Needed at 10,000 a year, this pinion drives the output gear of a servo. The mating gear has 40 teeth of module 0.5, shifted by -0.4, at a centre distance of 13.25 mm, and the ratio is 3.08:1. Take as datum the underside of the steel wheel, 2.2 mm thick, that turns with the pinion and drives it; its hole can be cut to suit. The output gear's teeth lie from 0.3 to 5.6 mm below that face, and a shim, loose on the pin between this pinion and another gear, lies 5.17 mm below it. A fixed bush lies 2.4 mm above it. The pinion turns on a 2 mm pin through a pressed-in bearing sleeve 3.02 mm across. At stall it carries 0.67 N m, in both directions and with shocks, in grease.

The ratio and centre distance give 13 teeth. At that number a 20 deg tooth is undercut unless it is shifted by at least 0.24; I take +0.4, which also balances the mating gear's shift and keeps the centres standard.

At stall the tooth force is about 200 N on 4.75 mm of engaged face, and the flank pressure is well over 1,000 MPa. That calls for 16MnCr5, turned and hobbed from bar, then case-hardened.

To join the wheel I let the teeth run on past the 5.05 mm face and turn them down from 7.9 to 6.7 mm for the last 2.3 mm. This stub presses into a matching toothed hole, so flanks carry the torque, and the step left at its root stops the wheel squarely. The stub's end is tapered over 0.4 mm to enter the grooves first.

The bore is 3.0 mm, ground after hardening, which leaves 1.3 mm of steel under the teeth and grips the sleeve by 0.02 mm.

CAD program (CadQuery, mm):

```python
"""Third pinion."""

import math
import cadquery as cq

# the teeth
module, count, shift = 0.5, 13, 0.4
backlash = 0.02
pressure_angle = 20.0
pitch_d = module * count
tip_d = round(pitch_d + 2 * module * (1 + shift), 2)
root_d = pitch_d - 2 * module * (1.25 - shift)

# the teeth are turned down to stub_d where they are pressed into the wheel's toothed seat
face, stub, stub_d, bore = 5.05, 2.3, 6.7, 3.0
stub_lead, bore_lead = (0.3, 0.4), 0.15  # the stub's tapered end, less across and long, drops into the seat's grooves before it grips


def flank_angle(d):
    """Half the angle that a tooth takes up on the diameter d."""
    pressure = math.radians(pressure_angle)
    thickness = module * (math.pi / 2 + 2 * shift * math.tan(pressure)) - backlash
    roll = math.acos(min(pitch_d * math.cos(pressure) / d, 1))
    return math.degrees(thickness / pitch_d + math.tan(pressure) - pressure - math.tan(roll) + roll)


def polar(d, angle):
    return (d / 2 * math.cos(math.radians(angle)), d / 2 * math.sin(math.radians(angle)))


def toothed(z=0.0):
    """An involute outline with a tooth on +x. Its roots are rounded."""
    pitch = 360 / count
    foot_d = root_d + 0.6 * module
    mid_d = (foot_d + tip_d) / 2
    foot, mid, tip = [flank_angle(d) for d in (foot_d, mid_d, tip_d)]
    outline = cq.Workplane("XY", origin=(0, 0, z)).moveTo(*polar(foot_d, -foot))
    for k in range(count):
        a = k * pitch
        outline = (
            outline
            .threePointArc(polar(mid_d, a - mid), polar(tip_d, a - tip))
            .threePointArc(polar(tip_d, a), polar(tip_d, a + tip))
            .threePointArc(polar(mid_d, a + mid), polar(foot_d, a + foot))
            .threePointArc(polar(root_d, a + pitch / 2), polar(foot_d, a + pitch - foot))
        )
    return outline.close()


def make_pinion():
    """Its origin is the shoulder that stops on the wheel's underside; the stub points to -z, so the pinion is drawn upside down."""
    turned = (
        cq.Workplane("XZ")
        .polyline([(d / 2, z) for d, z in pinion_outside() + eased_bore(bore, -stub, face)])
        .close()
        .revolve(360, (0, 0, 0), (0, 1, 0))
    )
    return toothed(-stub).extrude(stub + face).intersect(turned)


def pinion_outside():
    """The turned outline, from the stub's end to the far end, which stays clear of the shim."""
    less, lead = stub_lead
    return [(stub_d - less, -stub), (stub_d, lead - stub), (stub_d, 0), (tip_d, 0), (tip_d, face - 0.2), (tip_d - 0.4, face)]


def eased_bore(d, z_from, z_to):
    """A bore with a lead-in at both ends, from z_to down."""
    return [(d + 2 * bore_lead, z_to), (d, z_to - bore_lead), (d, z_from + bore_lead), (d + 2 * bore_lead, z_from)]


result = make_pinion()
```
